Design the block that closes one end of a stage's 150 x 75 mm frame and holds its drive screw's outboard support. Positions are (y, z) from the frame's mid-plane and underside. The frame has M4 threads at (±68.5, 12.5), (68.5, 30) and (-68.5, 56), and 4 mm dowels, 8 proud, at (±69.5, 21.5). A top strip has M4 threads at (0, 47) and (0, 57), and rests on two 4 mm pins in the block at (±6.7, 68.5). The support, centred at (-37.5, 49), has a 35 mm spigot and a 45 mm square flange with corners rounded to 6.5, 10 thick, seated 18.5 from the frame. It takes M5 screws at (±15.9, ±15.9) from its centre and must shift 0.4 any way. Slots in the top, 24 wide and 9 deep at y = ±37.5, need stops 5 long. Slide nuts enter channels 7.5 high: 10.5 wide at ±12.5 and ±62.5, 25.5 wide at ±37.5. A stall pushes outward with 2,300 N. Yearly need: 150.

At 150 a year, with features on three sides, this is milled from solid 6061 and powder coated with its seats masked.

The flange sets the length: 18.5 mm to its seat plus 10 mm of thickness makes 28.5 mm, and a 33 mm block sinks it wholly. The bore is 35.8 mm and the pocket 45.8 mm square, which gives the 0.4 mm of shift. The M5 threads are 13.5 mm deep and stay blind.

One frame dowel enters a round hole and the other a slot, so hole spacing cannot bind. The M4 heads are sunk, with 27.5 mm of metal under them. Two bosses, 23.2 mm wide and 5 mm long, fill the ends of the top slots.

Six notches through the underside are each 1 mm wider than their channels, so slide nuts go in with the block in place. The underside is 0.5 mm above the frame's, which leaves the frame to bear on the bench. A pocket 28 mm deep lightens the free half.

CAD program (FreeCAD, mm):

```python
"""Far block. Carries the floating bush in its outer face, and lets the slide nuts in underneath"""

import math
import FreeCAD as App
import Part
from FreeCAD import Vector

TRACK = 37.5  # slots, rails and pads lie this far to each side
AXIS_Y, AXIS_Z = -TRACK, 49  # screw and motor
LEAD_IN = 0.5
PITCH = {2: 0.4, 3: 0.5, 4: 0.7, 5: 0.8, 6: 1}
CLEAR = {2: 2.4, 3: 3.4, 4: 4.5, 5: 5.5, 6: 6.6}
COUNTERBORE = {3: 6, 4: 7.5, 5: 9.5, 6: 12}
REAM_STOCK, REAM_ROOM = 0.2, 0.5
WIDTH = 150
HEIGHT = 75
CORNER = 4
T_PITCH = 25
T_LIP = 2.5
T_WIDTH = 10.5
T_DEPTH = 5
WIDE_WIDTH = 25.5
SLOT_W = 24
PORT_Y, PORT_LOW, PORT_HIGH = 68.5, 12.5, 56
BLOCK_SCREWS = [(-PORT_Y, PORT_LOW), (PORT_Y, PORT_LOW), (PORT_Y, 30)]
SUNK_SCREW = (-PORT_Y, PORT_HIGH)
BLOCK_DOWELS = [(-69.5, 21.5), (69.5, 21.5)]  # pressed into the profile: one enters a hole of the block, the other a slot
DOWEL_D = 4
DOWEL_HOLE = 8.5
DOWEL_FIT = 0.02
DOWEL_MOUTH = 0.6
DOWEL_SLOT = 2
DOWEL_TIGHT, DOWEL_SLIP = DOWEL_D - DOWEL_FIT, DOWEL_D + 0.03
STRIP_T = 4.5
KEEL_W = 9
KEEL_PLAY = 0.2
STRIP_SCREWS = [(0, 47), (0, 57)]
STRIP_DOWELS = [(a * (KEEL_W / 2 + KEEL_PLAY + DOWEL_D / 2), HEIGHT - STRIP_T - DOWEL_D / 2) for a in (-1, 1)]  # the top strip is laid on them from above
STOP_L = 5  # a boss of the end block closes each end of each slot
STOP_H, STOP_PLAY = 8, 0.4
BLOCK_L, BLOCK_EDGE = 33, 2.5
NOTCH_X = 16.5
BLOCK_LIFT = 0.5  # the blocks stand clear of the bench, so that only the profile's milled underside bears
BLOCK_SEAT = 27.5
POCKET_Y, POCKET_Z, POCKET_DEPTH, POCKET_R = (8, 61), (10, 63), 28, 9
NUT_WAY_PLAY = 0.5  # the far block has a way for slide nuts into each T-slot of the underside
NUT_WAYS = [(a * TRACK + b * T_PITCH, (T_WIDTH if b else WIDE_WIDTH) + 2 * NUT_WAY_PLAY) for a in (-1, 1) for b in (-1, 0, 1)]
FLANGE_T = 6
SPIGOT_D, BUSH_L, BUSH_PCD = 35, 23, 45
BUSH_FLOAT = 0.4  # each bush is tightened with the carriage run up to it, so that the nut sets the screw's axis
BUSH_BORE = SPIGOT_D + 2 * BUSH_FLOAT
FLANGE_X = NOTCH_X + FLANGE_T
BUSH_PROUD = BUSH_L - FLANGE_X  # both bushes stand this far into the profile
FLOAT_L = 29
FLOAT_W = 45
FLOAT_R = 6.5
FLOAT_T = 10
FLOAT_POCKET = FLOAT_L - FLOAT_T - BUSH_PROUD  # from the far block's inner face to the flange
BOTH = (-1, 1)
X = Vector(1, 0, 0)


def circle_of(radius, count, start=0, about=(0, 0)):
    turns = [math.radians(start + n * 360 / count) for n in range(count)]
    return [(about[0] + radius * math.cos(a), about[1] + radius * math.sin(a)) for a in turns]


AXIS = (AXIS_Y, AXIS_Z)
BUSH_SCREWS = circle_of(BUSH_PCD / 2, 4, 45, AXIS)


def bar(x, y, z, length, r=0):
    """A bar along x from the plane at x; y, z: its low and high sides; r: the radius of its long edges."""
    corners = [(y[0], z[0]), (y[1], z[0]), (y[1], z[1]), (y[0], z[1]), (y[0], z[0])]
    solid = Part.Face(Part.makePolygon([Vector(x, *c) for c in corners])).extrude(X * length)
    if r:
        solid = solid.makeFillet(r, [e for e in solid.Edges if e.BoundBox.XLength > abs(length) / 2])
    return solid


def drill(shape, points, out, d, depth, mouth=0):
    """Holes from the points into a face that looks the way out; mouth: the diameter of a 90 degree countersink."""
    for p in points:
        shape = shape.cut(Part.makeCylinder(d / 2, depth, Vector(*p), out * -1))
        if mouth:
            shape = shape.cut(Part.makeCone(mouth / 2, d / 2, (mouth - d) / 2, Vector(*p), out * -1))
    return shape


def tap(shape, points, out, size, depth):
    """Blind metric threads, drilled two pitches deeper."""
    shape = drill(shape, points, out, size, depth)
    return drill(shape, points, out, size - PITCH[size], depth + 2 * PITCH[size])


def ream(shape, points, out, d, depth):
    """Blind dowel holes with a lead-in, drilled a little deeper."""
    shape = drill(shape, points, out, d, depth, round(d) + DOWEL_MOUTH)
    return drill(shape, points, out, round(d) - REAM_STOCK, depth + REAM_ROOM)


def block_outline():
    side, flat = WIDTH / 2, WIDTH / 2 - CORNER
    half = [(flat + BLOCK_LIFT, BLOCK_LIFT), (side, CORNER), (side, HEIGHT - CORNER), (flat, HEIGHT)]
    points = half + [(-y, z) for y, z in reversed(half)]
    return Part.Face(Part.makePolygon([Vector(0, y, z) for y, z in points + points[:1]]))


def dowel_slot():
    y, z = BLOCK_DOWELS[1]
    h, r = DOWEL_SLOT / 2, DOWEL_SLIP / 2
    a, b = Vector(0, y - h, z - r), Vector(0, y + h, z - r)
    c, d = Vector(0, y + h, z + r), Vector(0, y - h, z + r)
    return Part.Face(Part.Wire([
        Part.LineSegment(a, b).toShape(),
        Part.Arc(b, Vector(0, y + h + r, z), c).toShape(),
        Part.LineSegment(c, d).toShape(),
        Part.Arc(d, Vector(0, y - h - r, z), a).toShape(),
    ]))


STOP_W = SLOT_W - 2 * STOP_PLAY


def end_block(out):
    """What both blocks share. The inner face is x = 0, and the block lies toward out."""
    block = block_outline().extrude(X * (out * BLOCK_L))
    block = block.makeChamfer(BLOCK_EDGE, [e for e in block.Edges if abs(e.CenterOfMass.x - out * BLOCK_L) < 0.01])
    for a in BOTH:
        block = block.fuse(bar(0, (a * TRACK - STOP_W / 2, a * TRACK + STOP_W / 2), (HEIGHT - STOP_H, HEIGHT), -out * STOP_L))
    block = block.removeSplitter()
    block = block.cut(bar(0, POCKET_Y, POCKET_Z, out * POCKET_DEPTH, POCKET_R))
    # Hole and slot for the profile's dowels, and the dowels that carry the centre strip
    block = ream(block, [(0, *BLOCK_DOWELS[0])], X * -out, DOWEL_SLIP, DOWEL_HOLE)
    block = block.cut(dowel_slot().extrude(X * (out * DOWEL_HOLE)))
    middle = Vector(0, *BLOCK_DOWELS[1])
    rim = [e for e in block.Edges if abs(e.CenterOfMass.x) < 0.01 and e.CenterOfMass.distanceToPoint(middle) < DOWEL_D]
    block = block.makeChamfer((DOWEL_D + DOWEL_MOUTH - DOWEL_SLIP) / 2, rim)
    block = ream(block, [(0, y, z) for y, z in STRIP_DOWELS], X * -out, DOWEL_TIGHT, DOWEL_HOLE)
    block = drill(block, [(0, y, z) for y, z in BLOCK_SCREWS + STRIP_SCREWS + [SUNK_SCREW]], X * -out, CLEAR[4], BLOCK_L)
    block = drill(block, [(out * BLOCK_L, y, z) for y, z in BLOCK_SCREWS + STRIP_SCREWS], X * out, COUNTERBORE[4], BLOCK_L - BLOCK_SEAT)
    return drill(block, [(0, *AXIS)], X * -out, BUSH_BORE, BLOCK_L)


FLOAT_THREAD = 13.5

block = end_block(-1)
half = FLOAT_W / 2 + BUSH_FLOAT
block = block.cut(bar(-FLOAT_POCKET, (AXIS_Y - half, AXIS_Y + half), (AXIS_Z - half, AXIS_Z + half), -BLOCK_L, FLOAT_R + BUSH_FLOAT))
block = block.cut(Part.makeCone(BUSH_BORE / 2 + LEAD_IN, BUSH_BORE / 2, LEAD_IN, Vector(-FLOAT_POCKET, *AXIS), X))
block = tap(block, [(-FLOAT_POCKET, y, z) for y, z in BUSH_SCREWS], X * -1, 5, FLOAT_THREAD)
block = drill(block, [(-BLOCK_L, *SUNK_SCREW)], X * -1, COUNTERBORE[4], BLOCK_L - BLOCK_SEAT)
for y, width in NUT_WAYS:
    block = block.cut(Part.makeBox(BLOCK_L, width, T_LIP + T_DEPTH, Vector(-BLOCK_L, y - width / 2, 0)))

result = block.removeSplitter()
Part.show(result)
```
